A manipulator is steered by a rectangular hand frame with a post up its middle. Two pieces make the frame, one to each side; this is one of them. Positions are from the frame's centre.

- At the centre line it meets its partner and the 25 mm post, at 210 mm above and 210 mm below.
- A control box stands beside the post, with its outer face 225 mm from the centre line. A gloved hand on the frame needs at least 20 mm between box and frame.
- The thumb should stay near the buttons on the box.
- One hand may push or pull with 300 N at the outer side.
- No sharp corners or open ends.
- Quantity: 300 a year.

A round tube bent in one piece gives a smooth grip with no joints where the hands are. I use 25 mm tube with a 2 mm wall, the same diameter as the post, so that the joints at the centre line match.

The outer side runs 262 mm from the centre. Its inner face is then 24.5 mm from the box, enough for a glove, and the buttons are not far away. Both corners have the same 50 mm bend radius, twice the tube's diameter, so one bending tool does the job.

A 300 N push at the side has a lever of 262 mm to the post. Even if one leg took it all, the tube would see 78,600 / 770, about 102 MPa, which mild steel S235 carries. The open ends meet the partner's ends and are closed by welding.

The model, in OpenSCAD:

```openscad
// Handle bow.

$fn = 96;

HANDLE_W = 524;
HANDLE_H = 420;
HANDLE_D = 25;
HANDLE_WALL = 2;
HANDLE_R = 50;

bend_x = HANDLE_W / 2 - HANDLE_R;
bend_y = HANDLE_H / 2 - HANDLE_R;
bend_steps = $fn / 4;

// Stations along the bow: bend centre x, y and outward direction
path = concat(
    [[0, -bend_y, -90]],
    [for (i = [0 : bend_steps]) [bend_x, -bend_y, -90 + 90 * i / bend_steps]],
    [for (i = [0 : bend_steps]) [bend_x, bend_y, 90 * i / bend_steps]],
    [[0, bend_y, 90]]
);

// Circle of radius r across the path at station s
function ring(s, r) = [
    for (j = [0 : $fn - 1])
        let (t = 360 * j / $fn, d = HANDLE_R + r * cos(t))
            [s[0] + d * cos(s[2]), s[1] + d * sin(s[2]), r * sin(t)]
];

module handle_bow() {
    // Out along the outer skin, back along the bore
    rings = concat(
        [for (s = path) ring(s, HANDLE_D / 2)],
        [for (i = [len(path) - 1 : -1 : 0]) ring(path[i], HANDLE_D / 2 - HANDLE_WALL)]
    );
    n = len(rings);

    polyhedron(
        points = [for (r = rings) for (p = r) p],
        faces = [
            for (i = [0 : n - 1]) for (j = [0 : $fn - 1])
                let (a = i * $fn, b = ((i + 1) % n) * $fn, k = (j + 1) % $fn)
                    [a + j, a + k, b + k, b + j]
        ],
        convexity = 6
    );
}

handle_bow();
```
